Design the rope sheave of a 5 t hoist, which turns an 8 mm wire rope through about half a turn. Each fall pulls with up to 14.4 kN, so the bearings see about 29 kN, at no more than some 25 rpm. The two falls must hang 210 mm apart, measured between rope centres. It turns on two sealed ball bearings, 72 mm outside and 17 mm wide, whose inner rings stand 5 mm apart on a fixed pin. Fixed side walls leave 49 mm of width, centred on the bearings. A guard at a radius of 117 mm keeps a slack rope in, and the gap under it must stay below half the rope's diameter. The sheave works in dust and some spray. With three on each hoist, 1,800 are needed a year.

A 210 mm rope circle is 26 times the rope's diameter, which is kind to it. Ductile iron suits the rolling, pressing rope, and sand casting gives hub, web and rim in one piece at 1,800 a year without a costly die.

The groove has a radius of 4.3 mm, just over half the rope, and flanks that open by 45 degrees, so that a fall may come in slightly askew. It is 13 mm deep. The rim ends at 228 mm across, which leaves 3 mm under the guard.

The hub is 39 mm wide, for two bearings and their 5 mm gap. A rib of 64 mm bore between the seats stops both outer rings. The seats are 0.02 mm tight, as the load turns round the outer rings. Hub, seats, rim and groove are turned; the 9 mm web stays as cast.

CAD program (OpenSCAD, mm):

```openscad
// Sheave.

$fn = 360;

LEAD_IN = 0.5;
TIGHT = 0.02;
ROPE = 8;
SHEAVE_D = 210;
SHEAVE_OUT = 228;
SHEAVE_RIM = 24;
SHEAVE_WEB = 9;
SHEAVE_HUB = 92;
SHEAVE_GROOVE = 4.3;
SHEAVE_FLANK = 22.5;
SHEAVE_SPACER = 5;
SHEAVE_SEAT = 72;  // 6207 bearing
SHEAVE_BEARING_W = 17;
SHEAVE_W = 2 * SHEAVE_BEARING_W + SHEAVE_SPACER;

function xy(c) = [c.x, c.y];
function unit(v) = v / norm(v);

// The arc of radius r that rounds corner p between its neighbours.
function rounded(back, p, ahead, r) =
    let (
        a = unit(back - p),
        b = unit(ahead - p),
        half = acos(a * b) / 2,
        centre = p + unit(a + b) * r / sin(half),
        start = p + a * r / tan(half) - centre,
        from = atan2(start.y, start.x),
        sweep = sign(cross(b, a)) * (180 - 2 * half),
        steps = ceil(abs(sweep) / 5)
    )
    [for (i = [0:steps]) centre + r * [cos(from + sweep * i / steps), sin(from + sweep * i / steps)]];

// A polygon. A corner [x, y, r] is rounded; with r = 0 it stays sharp.
module outline(corners) {
    n = len(corners);
    polygon([
        for (k = [0:n - 1])
            let (c = corners[k])
            each c[2] > 0
                ? rounded(xy(corners[(k + n - 1) % n]), xy(c), xy(corners[(k + 1) % n]), c[2])
                : [xy(c)]
    ]);
}

// One face of a sheave from the hub out; the web stays as cast.
sheave_side = [
    [SHEAVE_HUB / 2, SHEAVE_W / 2, 0],
    [SHEAVE_HUB / 2 + 1.5, SHEAVE_WEB / 2, 4],
    [SHEAVE_D / 2 - 15, SHEAVE_WEB / 2, 4],
    [SHEAVE_D / 2 - 8, SHEAVE_RIM / 2, 3]
];

out = SHEAVE_OUT / 2;
centre = (SHEAVE_D - ROPE) / 2 + SHEAVE_GROOVE;
vee = centre - SHEAVE_GROOVE / sin(SHEAVE_FLANK);
mouth = (out - vee) * tan(SHEAVE_FLANK);
bore = (SHEAVE_SEAT - 8) / 2;
seat = (SHEAVE_SEAT - TIGHT) / 2;

side = [
    // Spacer shoulder, with its bore edge broken
    [bore, SHEAVE_SPACER / 2 - LEAD_IN, 0],
    [bore + LEAD_IN, SHEAVE_SPACER / 2, 0],
    // Bearing seat and its lead-in
    [seat, SHEAVE_SPACER / 2, 0],
    [seat, SHEAVE_W / 2 - LEAD_IN, 0],
    [seat + LEAD_IN, SHEAVE_W / 2, 0],
    each sheave_side,
    [out, SHEAVE_RIM / 2, 0],
    [out, mouth, 0]
];

rotate_extrude()
    outline([
        each side,
        [vee, 0, SHEAVE_GROOVE],
        for (i = [len(side) - 1:-1:0]) [side[i].x, -side[i].y, side[i][2]]
    ]);
```
